The electronics box of a spraying drone needs a removable cover for the opening in its top. Datum: centre of the opening, upper face of the top plate.

- The plate is 3 mm thick. The opening's straight edges lie 105 mm from the centre at 0, 60, 120 degrees and so on, and 112 mm at 30, 90, 150 degrees and so on, with 9 mm corner radii.
- A ledge 3 mm down runs round the opening. It carries a foam seal 2 mm thick, which reaches 4 mm inward from the opening's edge and should be squeezed by about a third.
- Six tabs, level with the ledge, have M3 threads at radius 98 mm, at 0, 60, 120 degrees and so on.
- A 1.4 mm aerial wire rises at x = 103.5, y = -40.
- The cover lies flush with the plate. A folded antenna rests on it.
- It meets rain and pesticide drift.
- 300 a year.

The cover has to be flush and also squeeze a seal that lies under its edge. I rout it from 3 mm phenolic laminate, the depth of the opening, so its inner face lands on the six tabs and its outer face is level with the plate.

Landing on the tabs sets the squeeze, however hard the screws are tightened. A rebate 3.5 mm wide and 1.3 mm deep runs round the inner face. It takes the 2 mm foam down to 1.3 mm, which is 35 %, and leaves an edge 1.7 mm thick.

The outline is 1 mm smaller than the opening all round, with 8 mm corners, so the cover drops in without fitting. Six 3.2 mm holes at radius 98 mm take M3 screws inside the seal line. Under bare heads these would be six ways past the foam, for rain and drift to creep down into the box, so each screw has a rubber-bonded M3 sealing washer, 1 mm thick, under its head. The screws are M3 x 8 button heads: 3 mm of cover and 1 mm of washer leave 4 mm for the tab's thread. The washers raise the heads by 1 mm, but only near the rim, clear of the folded antenna. A small round notch in the edge lets the aerial out without pinching it.

The part in CadQuery (millimetres):

```python
"""Hatch. z = 0 is its outer face, and z runs down into the box. It is drawn upside down, turned about x, so the opening's y is -y here.
Inside the rebate for the seal it lands on the opening's six tabs."""

import math
import cadquery as cq

CLEAR = {2.5: 2.7, 3: 3.2, 4: 4.5, 5: 5.5}
SIDES = [60 * k for k in range(6)]
PLATE = 3  # as thick as the top plate, so that the cover lies flush
HATCH_ARM, HATCH_SIDE, HATCH_GAP, HATCH_CORNER = 111, 104, 1, 8
HATCH_SCREW_R = 98  # inside the seal, so each screw has a sealing washer under its head
HATCH_REBATE, HATCH_REBATE_DEPTH = 3.5, 1.3  # squeezes the seal by 35 %
AERIAL_AT = (103.5, -40)
AERIAL_NOTCH = 3.4


def polar(r, angle):
    return r * math.cos(math.radians(angle)), r * math.sin(math.radians(angle))


HATCH_HOLES = [polar(HATCH_SCREW_R, a) for a in SIDES]


def hexagon(to_flat, thickness):
    return cq.Workplane("XY").polygon(6, 2 * to_flat / math.cos(math.radians(30))).extrude(thickness)


def clipped_hexagon(arm, side, corner, thickness):
    sides = hexagon(side, thickness).rotate((0, 0, 0), (0, 0, 1), 30)
    return hexagon(arm, thickness).intersect(sides).edges("|Z").fillet(corner)


def hatch_plate(thickness, beyond=0):
    return clipped_hexagon(HATCH_ARM + beyond, HATCH_SIDE + beyond, HATCH_CORNER + beyond, thickness)


notch = (
    cq.Workplane("XY")
    .center(HATCH_SIDE + HATCH_GAP / 2, -AERIAL_AT[1])
    .circle(AERIAL_NOTCH / 2)
    .extrude(PLATE)
)
holes = cq.Workplane("XY").pushPoints(HATCH_HOLES).circle(CLEAR[3] / 2).extrude(PLATE)

result = (
    hatch_plate(PLATE - HATCH_REBATE_DEPTH)
    .cut(notch)
    .union(hatch_plate(PLATE, -HATCH_REBATE))
    .cut(holes)
)
```
